Under a cleaning robot two rollers turn in a floating deck. This frame keeps them in, and owners take it off by hand to clear hair. Datum: robot centre on the floor; x right, y ahead, z up, in mm.

- Deck's underside: z 6.3, x -77 to 87.4, y -32 to 35.
- Rollers: 30 across, axes at z 15, y 17 and -14, from x -76.4 to 83.6. Their blades must reach the floor.
- The right-hand bearing caps are 10 mm squares at x 87, with undersides at z 10. They drop out unless held up.
- Deck ledges to latch on: 10 wide at x -35 and 40, tops at z 19, outer faces at y -32.8 and 35.8.
- A rubber wiper with a foot 5.4 wide is glued under the rear edge.
- Door bars arrive from ahead, sliding off a plate that ends at y 44.5, z 9.
- 300,000 a year.

A part that is unclipped every few weeks needs snaps that don't tire, so it is moulded in ABS with long hooks. Four hooks, 1.2 mm thick, stand 12.7 mm from root to catch and bend 0.8 mm. The strain is 1.5 x 1.2 x 0.8 / 12.7² = 0.9%. Windows in the plate beside them let the mould form the barbs without slides.

The frame is a 1.8 mm plate under the deck. Its opening is 154.8 x 55.8 mm. At the plate's height the blades pass its long edges with about 0.2 mm to spare, while the short edges lie under the rollers' ends. The rear bar is 5.6 mm wide, enough for the wiper's foot.

Two ribs at the right end rise to z 9.95 and hold up the bearing caps.

Four skids slope from z 9.4 ahead down to the frame's underside at z 4.5. A door bar slides along them instead of catching the front edge, and pushes the deck up.

The model, in FreeCAD:

```python
"""Brush guard."""

import math

import FreeCAD as App
import Part
from FreeCAD import Vector

THIN = 1.8  # thickness of the frame's plate
DRAFT = 1
COVER_Z = 9
ROLLER_D = 30
ROLLER_L = 160
ROLLER_Y = (17, -14)
BLADE_END = 3.6
ROLLER_Z = ROLLER_D / 2
BRUSH_DECK_X, BRUSH_DECK_Y, BRUSH_DECK_Z = (-77, 87.4), (-32, 35), (6.3, 33)
GUARD_HOOKS_X, GUARD_CATCH_Z, CAP_SQUARE = (-35, 40), 19, 10
GUARD_SKIDS_X = (-60, -10, 20, 72)
ROLLER_X = BRUSH_DECK_X[0] + 0.6


def box(x0, x1, y0, y1, z0, z1, r=0):
    """A box between two corners, its upright edges rounded by r."""
    solid = Part.makeBox(abs(x1 - x0), abs(y1 - y0), z1 - z0, Vector(min(x0, x1), min(y0, y1), z0))
    if r:
        solid = solid.makeFillet(r, [e for e in solid.Edges if e.BoundBox.ZLength > 0.5])
    return solid


def prism(points, direction):
    return Part.Face(Part.makePolygon(points + points[:1])).extrude(direction)


def along_x(section, x0, x1):
    """An outline in (y, z), extruded along x."""
    return prism([Vector(x0, y, z) for y, z in section], Vector(x1 - x0, 0, 0))


def pad(length, width, x, y, z0, z1, angle=DRAFT):
    """A block centred at (x, y), from z0, where it is largest, to z1, with draft."""
    inset = (z1 - z0) * math.tan(math.radians(angle))
    a, b = length / 2, width / 2
    front = [(x - a, z0), (x + a, z0), (x + a - inset, z1), (x - a + inset, z1)]
    side = [(y - b, z0), (y + b, z0), (y + b - inset, z1), (y - b + inset, z1)]
    across = prism([Vector(u, y - b - 1, v) for u, v in front], Vector(0, width + 2, 0))
    return across.common(along_x(side, x - a - 1, x + a + 1))


def hook(x, y, thick, z0, catch, barb, ramp=0.65):
    """A snap hook 8 wide whose face stands at y; a negative barb points back. It lets go over its ramp."""
    back, top = y - math.copysign(thick, barb), catch + 3
    section = [(back - math.copysign(0.2, barb), z0), (y - barb / 5, z0), (y, catch), (y + barb, catch + ramp), (y + barb, catch + 1), (y - barb / 3, top), (back, top)]
    return pad(8, 8, x, y, z0, top + 1).common(along_x(section, x - 5, x + 5))


def make_brush_guard():
    (x0, x1), (y0, y1), z = BRUSH_DECK_X, BRUSH_DECK_Y, BRUSH_DECK_Z[0]
    plate = box(x0 + 0.2, x1 + 0.6, y0, y1, z - THIN, z, 3)
    plate = plate.multiFuse([box(x - 6.5, x + 6.5, y0 - 2.3, y1 + 2.3, z - THIN, z) for x in GUARD_HOOKS_X]).removeSplitter()
    plate = plate.cut(box(ROLLER_X + BLADE_END - 0.6, ROLLER_X + ROLLER_L - BLADE_END + 1.4, y0 + 5.6, y1 - 5.6, z - THIN, z, 1))
    parts = [pad(2, CAP_SQUARE - 0.4, x1 - 0.9, y, z, ROLLER_Z - CAP_SQUARE / 2 - 0.05) for y in ROLLER_Y]  # keep the caps up
    for x in GUARD_SKIDS_X:  # lead a door bar from the plate ahead down to the frame's underside
        skid = [(y1 - 1, z - THIN), (y1 + 2.3, z - THIN), (y1 + 9, COVER_Z + 0.4), (y1 + 9, COVER_Z + 1.4), (y1 + 6, COVER_Z + 1.4), (y1 + 0.3, z), (y1 - 1, z)]
        parts.append(along_x(skid, x - 1.2, x + 1.2))
    for x in GUARD_HOOKS_X:
        for face, barb in ((y0 - 0.8, 0.8), (y1 + 0.8, -0.8)):
            parts.append(hook(x, face, 1.2, z, GUARD_CATCH_Z, barb))
            plate = plate.cut(box(x - 4.5, x + 4.5, face - barb / 5, face + 3.4 * barb, z - THIN, z))
    return plate.multiFuse(parts).removeSplitter()


result = make_brush_guard()
Part.show(result)
```
